Inside a robot's gearbox, an 80 mm bore runs straight through the housing, and a bearing of 50 x 80 x 16 mm in it needs a shoulder. Count levels from the shoulder's plane toward the gears. At 13 mm the bore opens into a recess of 106 mm, whose flat floor has six M4 threads on a 92 mm circle. A gear wheel sweeps over the recess at 21 mm. A 58 mm spindle turns in the middle. The bearing's outer ring pushes toward the gears with up to 3 kN, which is away from the recess's floor. The shoulder sets the spindle's preload, so it must stand square. It runs in grease, and 1,500 are made a year.

The push tries to lift this piece off its seat, so screws must hold it: six M4 take 500 N each, or 65 MPa on their cores. Their heads have to stay clear of the wheel, so they are countersunk into a 5 mm flange of 104 mm. The flange ends at 18 mm, 3 mm short of the teeth.

A spigot of 79.8 mm reaches down the bore to the bearing. Its 0.2 mm of play means that the flange, and not the bore, sets it square. For that, the flange's seat and the spigot's end are turned in one chucking, and so lie parallel.

The 72 mm bore clears the spindle by 7 mm and leaves about 690 mm² against the outer ring, which bears 3,000 / 690 = 4 MPa. C45 is stiff, turns cleanly and is simply blackened, since grease protects it.

The model, in build123d:

```python
"""J4 thrust ring. Z points toward the gears, and the shoulder's plane lies at z = 116."""

import math
from collections import namedtuple
from itertools import count
from build123d import *

Holes = namedtuple("Holes", "side points d start end kind")  # kind: drill, tap, ream, sink, chamfer, mill, face, or seat (H7)
Flat = namedtuple("Flat", "side outline start end kind")  # kind: face (open all round) or pocket
Round = namedtuple("Round", "start outer inner tapers", defaults=[()])
Bearing = namedtuple("Bearing", "bore outside width")


def ring(count, circle, first=0.0, centre=(0, 0)):
    """Points spaced evenly on a circle of that diameter."""
    return [polar(circle / 2, first + 360 * k / count, centre) for k in range(count)]


def polar(radius, angle, centre=(0, 0)):
    return centre[0] + radius * math.cos(math.radians(angle)), centre[1] + radius * math.sin(math.radians(angle))


ELBOW_UP = 100
LEAD_IN = 0.5
SEAL_TAPER = 20
PITCH = {3: 0.5, 4: 0.7, 5: 0.8, 6: 1, 8: 1.25, 10: 1.5, 12: 1.75, 13.157: 1.337, 16: 2}
CLEAR = {3: 3.4, 4: 4.5, 5: 5.5, 6: 6.6, 8: 9, 10: 11, 12: 13, 16: 18}
J4_AT = (0, ELBOW_UP)
J4_REAR_BEARING = Bearing(50, 80, 16)
J4_REAR_SHOULDER = 116
J4_CORE_D = 72
GEARBOX_FLOOR = 135
THRUST_RING_D, THRUST_RING_T = 104, 5
ELBOW_THRUST_LAND = Holes("+X", [J4_AT], THRUST_RING_D + 2, GEARBOX_FLOOR + 1, GEARBOX_FLOOR - THRUST_RING_T - 1, "mill")
SEAL_CAP_CIRCLE = 92
ELBOW_THRUST_THREADS = Holes("+X", ring(6, SEAL_CAP_CIRCLE, 0, J4_AT), 4, ELBOW_THRUST_LAND.end, ELBOW_THRUST_LAND.end - 13, "tap")
THRUST_RING_FACE = ELBOW_THRUST_LAND.end + THRUST_RING_T
THRUST_RING = Round(J4_REAR_SHOULDER, [(J4_REAR_BEARING.outside - 0.2, ELBOW_THRUST_LAND.end), (THRUST_RING_D, THRUST_RING_FACE)], [(J4_CORE_D, THRUST_RING_FACE)])
THRUST_RING_HOLES = Holes("+Z", [(y, z - ELBOW_UP) for y, z in ELBOW_THRUST_THREADS.points], CLEAR[4], THRUST_RING_FACE, ELBOW_THRUST_LAND.end, "drill")
THRUST_RING_SINKS = THRUST_RING_HOLES._replace(d=9, kind="sink")
SKETCH_PLANE = {"X": Plane.YZ, "Y": Plane.XZ, "Z": Plane.XY}


def way(side):
    return Vector(*[float(side[0] + "1") * (side[1] == name) for name in "XYZ"])


def spot(side, point, level):
    """The point at that level along the side's axis."""
    place = list(point[:2])
    place.insert("XYZ".index(side[-1]), level)
    return Vector(*place)


def belt(circles, inset=0.0):
    """Lines and arcs round the circles of an outline: (start, middle or None, end)."""
    circles = [(Vector(u, v), r - inset) for u, v, r in circles]
    normals = []
    for (a, ra), (b, rb) in zip(circles, circles[1:] + circles[:1]):
        normals.append(math.atan2((b - a).Y, (b - a).X) - math.acos((ra - rb) / (b - a).length))
    rim = lambda k, angle: circles[k][0] + Vector(math.cos(angle), math.sin(angle)) * circles[k][1]
    parts = []
    for k, (_, r) in enumerate(circles):
        turn = math.copysign((math.copysign(1, r) * (normals[k] - normals[k - 1])) % math.tau, r)
        parts.append((rim(k, normals[k - 1]), rim(k, normals[k - 1] + turn / 2), rim(k, normals[k])))
        parts.append((rim(k, normals[k]), None, rim((k + 1) % len(circles), normals[k])))
    return parts


def sketch(outline, axis="Z", level=0.0, inset=0.0):
    with BuildSketch(mode=Mode.PRIVATE) as drawn:
        with BuildLine():
            for start, middle, end in belt(outline, inset):
                Line(start, end) if middle is None else ThreePointArc(start, middle, end)
        make_face()
    return Pos(spot(axis, (0, 0), level)) * (SKETCH_PLANE[axis] * drawn.sketch.face())


def block(axis, outline, start, end, draft=0.0, edge=0.0, inset=0.0):
    """An outline extruded along an axis, drafted toward its end, whose edge is rounded."""
    along = spot(axis, (0, 0), end - start).normalized()
    face = sketch(outline, axis, start, inset)
    with BuildPart(mode=Mode.PRIVATE) as part:
        extrude(face if face.normal_at().dot(along) > 0 else -face, abs(end - start), taper=draft)
        if edge:
            fillet(part.faces().sort_by(Axis((0, 0, 0), along))[-1].edges(), edge)
    return part.part


def spun(axis, point, profile):
    """A profile of (radius, level) or (radius, level, corner radius) revolved about a line along the axis."""
    with BuildPart(mode=Mode.PRIVATE) as part:
        with BuildSketch(Plane.XZ) as section:
            Polygon(*[p[:2] for p in profile], align=None)
            for p in profile:
                if len(p) == 3:
                    fillet(section.vertices().sort_by_distance((p[0], p[1], 0))[0], p[2])
        revolve(axis=Axis.Z)
    return Plane(spot(axis, point, 0), z_dir=way("+" + axis)).location * Rot(0, 0, 17) * part.part


def drill_point(d):
    return d / 2 / math.tan(math.radians(59))


def drilled(holes):
    """Diameter and depth of the drill that makes these holes, or goes before their tap or reamer."""
    depth = abs(holes.end - holes.start)
    if holes.kind == "tap":
        return round(holes.d - PITCH[holes.d] + 0.001, 1), depth + 3 * PITCH[holes.d]
    return (round(holes.d) - (0.2 if holes.d <= 13 else 0.5), depth + 1.5) if holes.kind == "ream" else (holes.d, depth + 0.5)


def cutter(holes):
    """The room that one hole takes, below z = 0."""
    r, depth = holes.d / 2, abs(holes.end - holes.start)
    core, deep = drilled(holes)
    point = [(core / 2, -deep), (0, -deep - drill_point(core))]
    profile = {
        "mill": [(r, 0), (r, -depth), (0, -depth)],
        "face": [(r, 0), (r, -depth), (0, -depth)],
        "seat": [(r + LEAD_IN, 0), (r, -LEAD_IN), (r, -depth), (0, -depth)],
        "sink": [(r, 0), (0, -r)],
        "chamfer": [(r + LEAD_IN, 0), (r - LEAD_IN, -2 * LEAD_IN), (0, -2 * LEAD_IN)],
        "drill": [(r, 0), *point],
    }.get(holes.kind, [(r, 0), (r, -depth), (core / 2, -depth), *point])
    return spun("Z", (0, 0), [(0, 0), *profile])


def mouths(holes, level=None, side=None):
    """A place for each hole, with z pointing out of it."""
    level = holes.start if level is None else level
    return [Plane(spot(holes.side, p, level), z_dir=way(side or holes.side)).location for p in holes.points]


def machine(*features):
    """Cuts faces, pockets and holes from the part that is being built."""
    for feature in features:
        if isinstance(feature, Flat):
            add(block(feature.side[1], feature.outline, feature.start, feature.end), mode=Mode.SUBTRACT)
        else:
            room = cutter(feature)
            add([place * room for place in mouths(feature)], mode=Mode.SUBTRACT)


def flank(start, steps, outward, tapers=()):
    """The points (radius, level) along the outside (1) or the bore (-1) of a turned piece, its corners broken."""
    points, cones = [], {level: (drop, drop / math.tan(math.radians(SEAL_TAPER))) for level, drop in tapers}
    for k, (d, end) in enumerate(steps):
        rises = [outward * (d - steps[j][0]) / 2 if 0 <= j < len(steps) else 9 for j in (k - 1, k + 1)]
        first, last = [cones.get(level, (LEAD_IN, LEAD_IN)) if rise > 0.9 and end - start > 1.4 and d > 0 else (0, 0) for rise, level in zip(rises, (start, end))]
        points += [(d / 2 - outward * first[0], start), (d / 2, start + first[1]), (d / 2, end - last[1]), (d / 2 - outward * last[0], end)]
        start = end
    return list(dict.fromkeys(points))


def turned(shape):
    bore = flank(shape.start, shape.inner or [(0, shape.outer[-1][1])], -1)
    return spun("Z", (0, 0), flank(shape.start, shape.outer, 1, shape.tapers) + bore[::-1])


with BuildPart() as thrust_ring:
    add(turned(THRUST_RING))
    machine(THRUST_RING_HOLES, THRUST_RING_SINKS)

result = thrust_ring.part
```
